It roofs the left wheel well of a robot vacuum. Datum: floor under the axle's middle; x left, y rear, z up, mm.

- The well's rim is at z 34, x 107 to 149.5, y up to 40. A bay wall at x 107.2 closes the inner side. Bosses at (152.8, -8) and (128, 43.5) end at z 34.
- Wheel: radius 35, 21 wide, at x 120, axle at z 35 when up.
- Its gear case, x 131.5 to 144.5, radius 20.8 round the axle, drops 26° about a pin at y -60, z 28. When up, it must stop here with 40 N. Its 6 mm peg at y -30, z 45 reaches x 149.5.
- Anchor a 7 mm spring at (140.7, 28, 65); it pulls 15 N forward and tilts down with the case.
- Keep in the pivot pin, which ends at x 154.3.
- Hold a 12.8 x 5.8 microswitch that the case's 3.6 mm peg presses near y -46.8, z 48.3.
- Deck underside: z 74.
- The leads of the blower and the pump run along y at x 134 to 140, z 71.5. Keep them off the spring.

One ABS moulding does all these jobs. It is drawn straight off its foot at z 34.

The roof over the tyre is 2 mm thick and leaves 1.4 mm above the wheel and 0.6 mm below the deck. The inner side stays open, since the bay wall closes it.

Straight over the axle a bridge 9.5 mm wide hangs from the lower roof. Its underside follows the gear case's curve, so the robot's weight passes over a face and not an edge. A notch in the outer wall lets the case's peg pass.

The spring hooks on a post 3.9 mm thick that stands on a 6 mm foot. Above the foot it bears 15 N x 3.7 mm / 6.6 mm³ = 8 MPa. A trough of 3.8 mm radius clears the spring when the wheel hangs. A hook above the spring carries the leads.

A side arm ends in a finger 0.3 mm past the pivot pin, so fitting the housing also locks the pin. The switch is glued into a pocket on the outer wall, which is open at the front and the top, and two ears 3 mm thick take the screws.

CAD program (OpenSCAD, mm):

```openscad
// Left wheel housing.

$fn = 192;
eps = 0.01;

WALL = 2.5;
THIN = 1.8;  // gear cases and small housings
DRAFT = 0.6;
BIG_HOLE = 3.2;
BLOCK_X = 107.2;  // outside of the walls between the bays and the wheel wells
WELL_X = 147;
WELL_Y = [-68, 37.7];
WELL_TOP = 34;
LEVER_HINGE = [-5.4, 5.3];
LEVER_LIFT = 12.5;
// degrees by which the hanging wheel presses its switch, and where on the lever
DROP_PRESS = 10;
DROP_REACH = 8.3;

function toward(point, distance, angle) = point + distance * [cos(angle), sin(angle)];
function bearing(a, b) = atan2(b[1] - a[1], b[0] - a[0]);
function swung(point, pivot, angle) = toward(pivot, norm(point - pivot), bearing(pivot, point) + angle);

WHEEL_R = 35;
CASE_X = 131.5;
AXLE = [0, WHEEL_R];
PIVOT = [-60, 28];
WHEEL_MOTOR = [-52, 46];
DROP = 26;
STOP_PEG = [-30, 45];
STOP_PEG_D = 6;
DROP_PEG = [-57, 52];
DROP_PEG_D = 3.6;
// the pad under the bridge over the axle, on which the robot stands
BRIDGE_Y = [-5, 5];
HOUSING_EAR = 3;
PIVOT_L = 55;
PIVOT_END = 99.3;
SPRING_X = 140.7;
SPRING_Z = 65;
SPRING_Y = [-54, 28];
SPRING_D = 7;
HOUSING_SCREWS = [[152.8, -8], [128, 43.5]];

HANGING = swung(DROP_PEG, PIVOT, -DROP);  // the peg meets the switch in the last 4 of the wheel's 27 of drop
DROP_SWITCH = [
    WELL_X + WALL,
    HANGING[0] + DROP_PEG_D / 2 + LEVER_HINGE[1] + DROP_REACH * tan(LEVER_LIFT - DROP_PRESS) + 0.1,
    HANGING[1] + DROP_REACH + LEVER_HINGE[0]
];

inner = BLOCK_X + 0.2;
outer = WELL_X + WALL;
rear = WELL_Y[1] + WALL;
top = 73.4;
ledge = 59.5;
switch_back = DROP_SWITCH[1] + 1.5;
switch_foot = DROP_SWITCH[2] - 6.4;
pin_end = PIVOT_END + PIVOT_L + 0.3;
hook = swung([SPRING_Y[0], SPRING_Z], PIVOT, -DROP);
spring_angle = bearing(hook, [SPRING_Y[1], SPRING_Z]);

module rect(x0, x1, y0, y1) {
    translate([x0, y0]) square([x1 - x0, y1 - y0]);
}

// A convex outline at the level root, drawn to the level tip and narrowing on the way.
module prism(root, tip) {
    h = abs(tip - root);
    translate([0, 0, root])
        mirror([0, 0, tip < root ? 1 : 0])
            hull() {
                linear_extrude(eps) children();
                translate([0, 0, h - eps])
                    linear_extrude(eps) offset(delta = -h * tan(DRAFT)) children();
            }
}

// A drafted boss, of that diameter at its tip.
module boss(at, diameter, root, tip) {
    h = tip - root;
    translate([at[0], at[1], root])
        cylinder(h = h, r1 = diameter / 2 + h * tan(DRAFT), r2 = diameter / 2);
}

// An outline in y and z, drawn along x.
module along_x(x0, x1) {
    rotate([90, 0, 90]) translate([0, 0, x0]) linear_extrude(x1 - x0) children();
}

// An outline in x and z, drawn along y.
module along_y(y0, y1) {
    rotate([90, 0, 0]) translate([0, 0, -y1]) linear_extrude(y1 - y0) children();
}

// The vault over the wheel, t inside its skin; only the two upper corners are round.
module arch(t) {
    r = 12 - t;
    feet = [[-45, 53.2 - 1.2 * t], [-45, 20], [45, 20], [45, 57 - 1.2 * t]];
    crown = [[22 - 0.3 * t, top - t], [-14 + 0.3 * t, top - t]];
    along_x(90, 160)
        hull() {
            offset(r = r) offset(delta = -r) polygon(concat(feet, crown));
            polygon(feet);
        }
}

module shell() {
    difference() {
        union() {
            intersection() {
                prism(WELL_TOP, top + 1) rect(inner, CASE_X + 2, -31, rear);
                arch(0);
            }
            prism(WELL_TOP, ledge) rect(CASE_X, outer, -42, rear);
            // seat of the drop switch
            prism(WELL_TOP, switch_foot + 10) rect(outer - 1, outer + 7.9, -42, switch_back + 2);
            for (i = [0, 1])
                translate([0, 0, WELL_TOP])
                    linear_extrude(HOUSING_EAR)
                        hull() {
                            translate(HOUSING_SCREWS[i]) circle(3.8);
                            translate(toward(HOUSING_SCREWS[i], 3.6, [180, -90][i])) circle(3.9);
                        }
        }
        intersection() {
            prism(WELL_TOP - 1, top) rect(100, CASE_X + 0.3, -50, WELL_Y[1]);
            arch(2);
        }
        prism(WELL_TOP - 1, ledge - 2) rect(100, WELL_X, -50, WELL_Y[1]);
    }
}

module bridge_pad() {
    difference() {
        prism(ledge - 1, 54) rect(CASE_X + 0.4, WELL_X + 1, BRIDGE_Y[0], BRIDGE_Y[1]);
        along_x(CASE_X - 1, WELL_X + 2)
            hull() {
                translate(WHEEL_MOTOR) circle(14);
                translate(AXLE) circle(20.8);
            }
    }
}

module stop_peg_slot() {
    y = STOP_PEG[0];
    clear = STOP_PEG[1] + STOP_PEG_D / 2 + 0.3;
    along_x(WELL_X - 1, outer + 1)
        polygon([[y - 3.7, WELL_TOP - 1], [y + 9.1, WELL_TOP - 1], [y + 8.8, clear], [y - 3.3, clear]]);
}

module drop_switch_pocket() {
    prism(ledge + 1, switch_foot) rect(outer - 0.1, outer + 6.1, -50, switch_back + 0.17);
    prism(WELL_TOP - 1, switch_foot - 2) rect(outer + 0.1, outer + 6, -50, switch_back);
    prism(ledge, switch_foot + 0.5) rect(outer + 1.6, outer + 4.4, switch_back - 1, switch_back + 3);
}

// An arm whose finger keeps the pivot pin in
module pin_arm() {
    end_y = PIVOT[0] - 3;
    outside = [[pin_end + THIN, end_y], [outer + 7.8, -50], [outer + 7.8, -41]];
    // two convex outlines, which meet in the arm's inner corner
    bend = [outer + 6.2, -42.5];
    slope = (bend[0] - pin_end) / (bend[1] + 45);
    prism(WELL_TOP, WELL_TOP + 5)
        polygon(concat([[bend[0], -41], [bend[0], end_y]], outside));
    prism(WELL_TOP, WELL_TOP + 5)
        polygon(concat([[pin_end + 4 * slope, -41], [pin_end, -45], [pin_end, end_y]], outside));
    prism(WELL_TOP, PIVOT[1] - 2)
        rect(pin_end, pin_end + THIN, end_y, PIVOT[0] + 3);
}

// A hook that keeps the leads off the spring
module lead_hook() {
    intersection() {
        along_y(-17, -10)
            polygon([[CASE_X + 1, 69], [141.6, 69], [141.55, top], [140.3, top], [140.25, 70.4], [CASE_X + 1, 70.4]]);
        prism(69, top + 1) rect(CASE_X, 150, -15.5, -11.5);
    }
}

difference() {
    union() {
        shell();
        // the spring hooks on this
        boss([SPRING_X, SPRING_Y[1] + 2], 3.9, ledge - 1, SPRING_Z + 4);
        boss([SPRING_X, SPRING_Y[1] + 2], 6, ledge - 1, SPRING_Z - SPRING_D / 2 - 0.2);
        bridge_pad();
    }
    prism(WELL_TOP - 1, 62) rect(CASE_X - 2, WELL_X - 0.01, -50, BRIDGE_Y[0] + 0.5);
    // a trough for the spring of the hanging wheel
    translate([SPRING_X, hook[0], hook[1]])
        rotate([spring_angle - 90, 0, 0])
            cylinder(h = 55, d = SPRING_D + 0.6);
    stop_peg_slot();
    drop_switch_pocket();
    for (at = HOUSING_SCREWS)
        translate([at[0], at[1], WELL_TOP - eps])
            cylinder(h = HOUSING_EAR + 2 * eps, d = BIG_HOLE);
}
pin_arm();
lead_hook();
```
